A laser scanner's head on a cleaning robot should turn at about 300 rpm. It is driven by an elastic round belt of 1.5 mm, whose centre runs at 23.75 mm radius in the head's groove. This part drives that belt from a motor that turns at 1,900 rpm, on a knurled 2 mm shaft 45.7 mm from the head's axis. Measured from the motor's face, the belt's centre is at 5.5 mm, the shaft ends at 8 mm, the mounting plate reaches 2.3 mm, and there is free room up to 10 mm. Two screw heads beside the shaft reach 4.4 mm, with their inner edges 6 mm from its axis. The head needs 0.01 N m at most. Make 100,000 a year.

The speeds call for a reduction of about six. With the belt's centre at 4 mm radius it is 23.75 / 4 = 5.9, which gives 320 rpm at full motor speed and leaves the speed control a little in hand. The pull is small: 0.01 / 0.024 = 0.4 N, on a wrap of about 129°.

The groove opens from 1 mm at its floor to 3.1 mm at the rim, so a belt that is stretched on by hand finds its way in. The rim is 9 mm across and passes the screw heads with 1.5 mm to spare. The pulley is 4.4 mm long, centred on the belt, and stays 1 mm above the mounting plate.

At this volume it is moulded in acetal and not turned. The groove lies across the draw, so two slides form it. A bore of 1.96 mm presses onto the knurl.

The part in FreeCAD (millimetres):

```python
"""Lidar pulley. z = 0 is the belt's centre, 5.5 from the motor's face."""

import FreeCAD as App
import Part
from FreeCAD import Vector

TIGHT = 0.04
MOTOR_SHAFT = 2
LIDAR_PULLEY_R = 4
CORD = 1.5

bore_r = MOTOR_SHAFT / 2 - TIGHT / 2
rim_r = LIDAR_PULLEY_R + 0.5
groove_r = LIDAR_PULLEY_R - CORD / 2

profile = Part.makePolygon([
    Vector(bore_r, 0, -2.2),
    Vector(rim_r, 0, -2.2),
    Vector(rim_r, 0, -1.55),
    Vector(groove_r, 0, -0.5),
    Vector(groove_r, 0, 0.5),
    Vector(rim_r, 0, 1.55),
    Vector(rim_r, 0, 2.2),
    Vector(bore_r, 0, 2.2),
    Vector(bore_r, 0, -2.2),
])
pulley = Part.Face(profile).revolve(Vector(0, 0, 0), Vector(0, 0, 1), 360)

result = pulley
Part.show(result)
```
